An alternator's cooling fan, 740 mm in diameter and turning at 1,500 rpm, blows out through the open sides of a round casting. Fingers must be kept out, yet at least half of the opening has to stay free for air. From the casting's front face, its two rims of 883 mm diameter cover 0 to 25 mm and 205 to 240 mm; the air leaves between them, all round, but for eight evenly spaced ribs, 36 mm wide, that join the rims just inside that diameter, one of them at the middle of each half. Two equal half-round guards enclose it, so that they can be taken off without moving the machine. Each finds an M6 thread in the front rim, 13 mm from the front face and at the middle of its half. That makes 80 a year.

A guard that bends round two rims wants thin sheet, so it is DC01 of 1.5 mm: laser-cut flat with its slots, folded at the ends and rolled to the rims' 441.5 mm radius.

At 222 mm wide, placed 4 mm from the front face, it laps 21 mm onto each rim. The slots are 8 mm wide, too narrow for a finger, and 42 mm long round the curve. Their pitch of 11 mm leaves bars of 3 mm. There are 27 × 17 = 459 in each half; together, less what lies over the casting's ribs, they free about 0.27 m² of the 0.45 m² opening, or 60%.

Flanges 28 mm high stand out at both ends. Two M6 screws through each pair pull the halves together round the rims, and the single screw at the middle stops them from turning or creeping along the casting.

The part in CadQuery (millimetres):

```python
"""Fan screen, the upper half.

The part's x starts at its own front edge, 4 mm behind the casting's front face; SCREEN_X, SCREEN_SCREW_X and screen_bolts() count from that face. The casting's axis lies on y = z = 0.
"""

import math
import cadquery as cq

SIDES = (-1, 1)
CLEAR = {4: 4.5, 4.8: 5.5, 5: 5.5, 6: 6.6, 8: 9, 10: 11, 12: 13.5, 16: 17.5, 20: 22, 24: 26}
HOUSING_D = 883
SCREEN_X, SCREEN_T, SCREEN_SCREW_X, SCREEN_SLOT, SCREEN_PITCH = (4, 226), 1.5, 13, (8, 42), 11


def screen_bolts():
    return [(x, side * (HOUSING_D / 2 + 16)) for x in (SCREEN_X[0] + 30, SCREEN_X[1] - 30) for side in SIDES]


def make_fan_screen():
    r, t, width, lean = HOUSING_D / 2, SCREEN_T, SCREEN_X[1] - SCREEN_X[0], math.radians(1)
    end = r + 28
    bend_y = (r + 2 * t * (1 - math.sin(lean))) / math.cos(lean)  # centre of the flange bends
    flat, middle = math.pi / 2, (math.pi / 2 + lean) / 2

    def bend(side, radius, angle):
        """A point on a flange bend, the angle measured down from the horizontal."""
        return side * (bend_y - radius * math.cos(angle)), 2 * t - radius * math.sin(angle)

    def band(side, radius):
        """Where the rolled band runs out straight to its flanges."""
        return side * radius * math.cos(lean), radius * math.sin(lean)

    part = (
        cq.Workplane("YZ")
        .moveTo(-end, 0)
        .lineTo(*bend(-1, 2 * t, flat))
        .threePointArc(bend(-1, 2 * t, middle), bend(-1, 2 * t, lean))
        .lineTo(*band(-1, r))
        .threePointArc((0, r), band(1, r))
        .lineTo(*bend(1, 2 * t, lean))
        .threePointArc(bend(1, 2 * t, middle), bend(1, 2 * t, flat))
        .lineTo(end, 0)
        .lineTo(end, t)
        .lineTo(*bend(1, t, flat))
        .threePointArc(bend(1, t, middle), bend(1, t, lean))
        .lineTo(*band(1, r + t))
        .threePointArc((0, r + t), band(-1, r + t))
        .lineTo(*bend(-1, t, lean))
        .threePointArc(bend(-1, t, middle), bend(-1, t, flat))
        .lineTo(-end, t)
        .close()
        .extrude(width)
    )

    slots = (
        cq.Workplane("XY", origin=(width / 2, 0, r))
        .rarray(SCREEN_PITCH, 1, 17, 1)
        .rect(*SCREEN_SLOT)
        .extrude(10, both=True)
    )
    for a in range(-78, 79, 6):
        part = part.cut(slots.rotate((0, 0, 0), (1, 0, 0), a))

    bolt_holes = (
        cq.Workplane("XY")
        .pushPoints([(x - SCREEN_X[0], y) for x, y in screen_bolts()])
        .circle(CLEAR[6] / 2)
        .extrude(10)
    )
    screw_hole = (
        cq.Workplane("XY", origin=(SCREEN_SCREW_X - SCREEN_X[0], 0, r - 1))
        .circle(CLEAR[6] / 2)
        .extrude(10)
    )
    return part.cut(bolt_holes).cut(screw_hole)


result = make_fan_screen()
```
